The battery switch of a cleaning robot sits behind a small side door. This bracket carries it. The datum is the centre of the switch's mounting face: x forward, y up, z out toward the door, in mm.

- The switch is 48 × 48 and has an ear on each side, out to x ±34. M4 screws go in from the door side at x ±29.
- A steel door post, 5 thick, has its inner face at z 60. The door opening ends at x 37.5; the post carries on to x 91. The bracket is welded to it.
- The opening must stay free for a hand.
- Someone turning the knob may push it with 100 N.
- Indoors, sometimes damp. 300 are needed a year.

The switch sits 60 mm behind the post, and the post begins only beside the opening. An L does it: a seat behind the switch, and one leg reaching out to the post.

It is 4 mm S235, laser-cut, bent once and tapped M4, which gives the screws one diameter of thread. No nuts are needed behind the seat, where no hand can reach.

The seat is 48 mm wide, like the switch, and runs from x −36 so that it backs both ears. The leg's inner face is at x 47.5. That is 10 mm beyond the edge of the opening, so the leg is hidden behind the post, and 13.5 mm clear of the ear for a screwdriver.

Pushed with 100 N, the seat bends at the leg: 100 × 49.5 / (48 × 4² / 6) = 39 MPa. One leg is therefore enough, and the other three sides stay open for the cables.

The part in CadQuery (millimetres):

```python
"""Isolator bracket. Welded behind the right side post, so that the isolator faces the door. Drawn about the isolator's seat."""

import cadquery as cq

RIGHT, LEFT = -1, 1
SIDES = (RIGHT, LEFT)
COVER_T = 3
DOOR_AT = (78.5, 348.5)
BRACKET_T = 4
POST_T = 5
ISOLATOR = (48, 48, 36)
ISOLATOR_DEPTH = 68
ISOLATOR_LEG_X = 128
EAR = 10

ISOLATOR_EARS = [(s * (ISOLATOR[0] + EAR) / 2, 0) for s in SIDES]

t, leg = BRACKET_T, ISOLATOR_LEG_X - DOOR_AT[0]
end = -ISOLATOR[0] / 2 - EAR - 2
top = ISOLATOR_DEPTH - COVER_T - POST_T

bracket = (
    cq.Workplane("XZ")
    .polyline(
        [
            (end, -t),
            (leg + t / 2, -t),
            (leg + t / 2, top),
            (leg - t / 2, top),
            (leg - t / 2, 0),
            (end, 0),
        ]
    )
    .close()
    .extrude(ISOLATOR[1] / 2, both=True)
)

# The bend: t inside, 2 t outside
bracket = bracket.edges(cq.selectors.NearestToPointSelector((leg - t / 2, 0, 0))).fillet(t)
bracket = bracket.edges(cq.selectors.NearestToPointSelector((leg + t / 2, 0, -t))).fillet(2 * t)

bracket = bracket.copyWorkplane(cq.Workplane("XY")).pushPoints(ISOLATOR_EARS).hole(4, t + 1)

result = bracket
```
